The shaft carries the pull of an air-driven bellows out through the pump's end plate to a cross arm. Take the outer face of the bellows' plate as datum, at mid-stroke.

An M10 countersunk screw comes through that plate and reaches 16.3 mm into the shaft. The arm's inner face is at 63.4 mm. It has a 12.5 mm hole, and its nut seat is 15 mm further out, for a 2.5 mm lock washer and an M12 nut 10.8 mm high. A cover limits the shaft to 94.9 mm.

The end plate has a 20 mm rod seal from 22.4 to 29.4 mm, with lips of 18.8 mm free bore, and a dry plastic bush from 29.4 to 42.4 mm. The bush's bore is 20.05 mm at its tightest, when hot. The shaft slides up to 17 mm each way through both, 80 strokes a minute, and goes in arm end first.

The worst pull is 6.9 kN. The bellows must not be twisted in assembly. Acid vapour gets into the air. We build 1,200 a year.

Acid vapour and a rubbing seal call for 316 stainless, turned, ground on the running surface and passivated. The diameter is 19.95 mm, which leaves 0.1 mm in the bush at its tightest.

Full diameter runs to 60.4 mm. At the inward end of travel the bush reaches 42.4 + 17 = 59.4 mm along the shaft, so it never rides onto the cone that follows. That cone falls to 18 mm at the arm, small enough to enter the seal's 18.8 mm lips without cutting them.

The arm end is M12: 6,900/84 = 82 MPa. It projects 30 mm to hold 15 mm of arm, the washer and the nut, and still ends 1.5 mm inside the cover's limit.

The other end is tapped M10 for 21 mm, so the screw cannot bottom.

Tightening the arm nut would twist the bellows, so a 6 mm hexagon socket in the end takes a key to hold the shaft. Its drilled floor stops 3.4 mm outside the nut's inner face, so the first loaded threads have a solid core.

The part in build123d (millimetres):

```python
"""Shaft. A cone leads it through the rod seal; a key in its end holds it while the nut is tightened."""

from build123d import *

TRAVEL = 17  # each way, until an arm meets its hub
HEAD_X = 20
FLANGE_T = 7
FOLDS = 7
FOLD_WALL = 1.9
AIR_GAP = 2.5
WET_GAP = 3
FOLD_PITCH = AIR_GAP + WET_GAP + 2 * FOLD_WALL
NECK_AT = FLANGE_T + FOLDS * FOLD_PITCH
NECK_W = 6.5
COLLAR_T = 7
BELLOWS_L = NECK_AT + NECK_W + COLLAR_T
PLATE_X = 130
HUB_H = 31
DISC_T = 9
DISC_X = HEAD_X + BELLOWS_L + DISC_T
ARM_X = PLATE_X + HUB_H + TRAVEL
SHAFT_D, SHAFT_L, SHAFT_THREAD, SHAFT_OUT = 19.95, ARM_X - DISC_X, 12, 30
SHAFT_TAP, SHAFT_TAP_L, SHAFT_CORE, SHAFT_CORE_L = 10, 21, 8.5, 26
SHAFT_LEAD_D, SHAFT_LEAD_L, SHAFT_KEY, SHAFT_KEY_L = 18, 3, 6, 6


def turned(*points):
    """A body of revolution about z, from (diameter, z) corners."""
    with BuildPart() as body:
        with BuildSketch(Plane.XZ):
            Polygon(*[(d / 2, z) for d, z in points], align=None)
        revolve(axis=Axis.Z)
    return body.part


end = SHAFT_L + SHAFT_OUT
floor = end - SHAFT_KEY_L - 2
with BuildPart() as shaft:
    add(turned((0, SHAFT_CORE_L + 1.5), (SHAFT_CORE, SHAFT_CORE_L), (SHAFT_CORE, SHAFT_TAP_L), (SHAFT_TAP, SHAFT_TAP_L), (SHAFT_TAP, 0),
               (SHAFT_D, 0), (SHAFT_D, SHAFT_L - SHAFT_LEAD_L), (SHAFT_LEAD_D, SHAFT_L), (SHAFT_THREAD, SHAFT_L), (SHAFT_THREAD, end - 1.2), (SHAFT_THREAD - 2.4, end),
               (SHAFT_KEY, end), (SHAFT_KEY, floor), (0, floor - 1.1)))
    with BuildSketch(Plane.XY.offset(end)):
        RegularPolygon(SHAFT_KEY / 2, 6, major_radius=False)
    extrude(amount=-SHAFT_KEY_L, mode=Mode.SUBTRACT)

result = shaft.part
```
